A key switch and a reset button must stay on the cart when the door in front of them is lifted off, so they need a carrier on the door post. Take the post's two M6 threads as datum: they stand one above the other, 55 mm apart. The two controls sit 82 mm forward of them at the same two heights, where the door has its openings. Both are standard 22 mm panel units with 30 mm bezels, a nut behind and a 32 mm stem. The post's front edge is 35 mm forward of the threads, and the carrier lies against the post's inner face. Expect an inward push of 100 N on either control, indoors. Yearly need: 40.

A flat plate does the whole job: two 22.3 mm holes for the controls and two 6.6 mm holes for the post's screws. It is laser-cut from galvanised steel sheet, which needs no paint behind a door.

A push on a button pulls the plate away from the post, so it bends most along the line of the screws. There 100 N × 82 mm = 8.2 N m acts on a section 105 mm high, less two holes, and 3 mm thick. That gives 8,200/138 = 60 MPa, which this steel takes without a fold or rib.

The plate is 122 by 105 mm. It runs 25 mm past the controls' centres at the front, top and bottom, so bezels and nuts bear fully, and 15 mm past the screws at the rear. The corners are rounded to 6 mm because fitters reach in beside it.

The part in CadQuery (millimetres):

```python
"""Service plate.

Drawn flat, but placed by the cart's own measures: x runs to the rear, y up from the ground, z outward.
The post's two threads are at x = 1567, y = 160 and 215, and the post lies against the face z = 3.
"""

import cadquery as cq

CLEAR = {3: 3.4, 4: 4.5, 5: 5.5, 6: 6.6, 8: 9, 10: 11, 12: 13.5}  # ISO 273 medium
POD_REAR = 1602
NOSE_T = 3
SERVICE_Y = 1485
KEY_Z = 215
RESET_Z = 160
PANEL_HOLE = 22.3  # IEC 60947-5-1

SERVICE_SCREW_IN = 35
SERVICE_PLATE_SEATS = [(POD_REAR - SERVICE_SCREW_IN, z) for z in (KEY_Z, RESET_Z)]
KEY_SWITCH, RESET = [(SERVICE_Y, z) for z in (KEY_Z, RESET_Z)]

plate = (
    cq.Workplane("XY", origin=(SERVICE_Y - 25, RESET_Z - 25, 0))
    .box(POD_REAR - SERVICE_Y + 5, KEY_Z - RESET_Z + 50, NOSE_T, centered=False)
    .edges("|Z")
    .fillet(6)
    .faces(">Z")
    .workplane(origin=(0, 0, 0))
    .pushPoints([KEY_SWITCH, RESET])
    .hole(PANEL_HOLE)
    .faces(">Z")
    .workplane(origin=(0, 0, 0))
    .pushPoints(SERVICE_PLATE_SEATS)
    .hole(CLEAR[6])
)

result = plate
```
